The spray unit under each rear motor hangs from the clamp that grips the arm tube. Please design the piece between them.

Datum: where the motor's axis crosses the tube's axis. x runs outward along the arm, y across it, z up.

- The clamp has two lugs, each 13 mm wide, with a flat side at y = 8 and their lower ends at z = -39.5. The M4 screws that close the clamp pass through them at x = -22 and x = 23, z = -33, and can hold your part too.
- The spray unit's flat top lies at z = -44.5, with M4 holes at x = -6 and 6, both at y = -3.

The unit weighs about 0.4 kg. A landing at three times its weight makes that 12 N. Pesticide and water run over everything here. 2,000 a year.

One flat face is upright and the other level, so the natural shape is an angle. I saw 59 mm lengths of 6063 angle and drill four holes in a jig; there is nothing to bend or mill.

The upright leg lies on the lugs' side at y = 8 and shares the two clamp screws, so it needs no fixings of its own there. The foot reaches back under the clamp to y = -12.5, beneath both of the spray unit's screws.

Only 5 mm separates the lugs from the spray unit. A 4.5 mm section fills that and leaves 0.5 mm free, so the foot does not touch the lugs. At 12 N it is hardly stressed.

The spray unit's screw heads sit between the two lugs, with more than 5 mm to spare on each side. Anodising protects it from the chemicals.

The part in FreeCAD (millimetres):

```python
"""Stalk hanger."""

import FreeCAD as App
import Part
from FreeCAD import Vector

LUG_X = (-22, 23)
LUG_Z = -33
LUG_HALF = 8
HANGER_LEG, HANGER_FOOT, HANGER_T, HANGER_Z, HANGER_START, HANGER_END = 17.5, 25, 4.5, -44.5, -29, 30
HANGER_BOLTS = [(-6, -3), (6, -3)]
CLEAR = {3: 3.4, 4: 4.5, 5: 5.5}
Y = Vector(0, 1, 0)
Z = Vector(0, 0, 1)
# (at, along, d, depth)
HANGER_HOLES = [
    *[(Vector(x, LUG_HALF + HANGER_T, LUG_Z), -Y, CLEAR[4], HANGER_T + 1) for x in LUG_X],
    *[(Vector(x, y, HANGER_Z), Z, CLEAR[4], HANGER_T + 1) for x, y in HANGER_BOLTS],
]


def drill(body, holes):
    """Cuts drilled holes."""
    return body.cut([Part.makeCylinder(d / 2, depth, at, along) for at, along, d, depth in holes])


def hanger_section():
    """The corners of the section as (y, z, corner radius)."""
    out = LUG_HALF + HANGER_T
    return [
        (out, HANGER_Z, 1),
        (out, HANGER_Z + HANGER_LEG, 1),
        (LUG_HALF, HANGER_Z + HANGER_LEG, 0.5),
        (LUG_HALF, HANGER_Z + HANGER_T, 0.5),
        (out - HANGER_FOOT, HANGER_Z + HANGER_T, 1),
        (out - HANGER_FOOT, HANGER_Z, 0.5),
    ]


section = hanger_section()
points = [Vector(HANGER_START, y, z) for y, z, radius in section]
face = Part.Face(Part.makePolygon(points + points[:1]))
hanger = face.extrude(Vector(HANGER_END - HANGER_START, 0, 0))

# Round the long edges, each with its own corner radius
for y, z, radius in section:
    middle = Vector((HANGER_START + HANGER_END) / 2, y, z)
    edges = [e for e in hanger.Edges if e.CenterOfMass.distanceToPoint(middle) < 0.01]
    hanger = hanger.makeFillet(radius, edges)

hanger = drill(hanger, HANGER_HOLES)

result = hanger
Part.show(result)
```
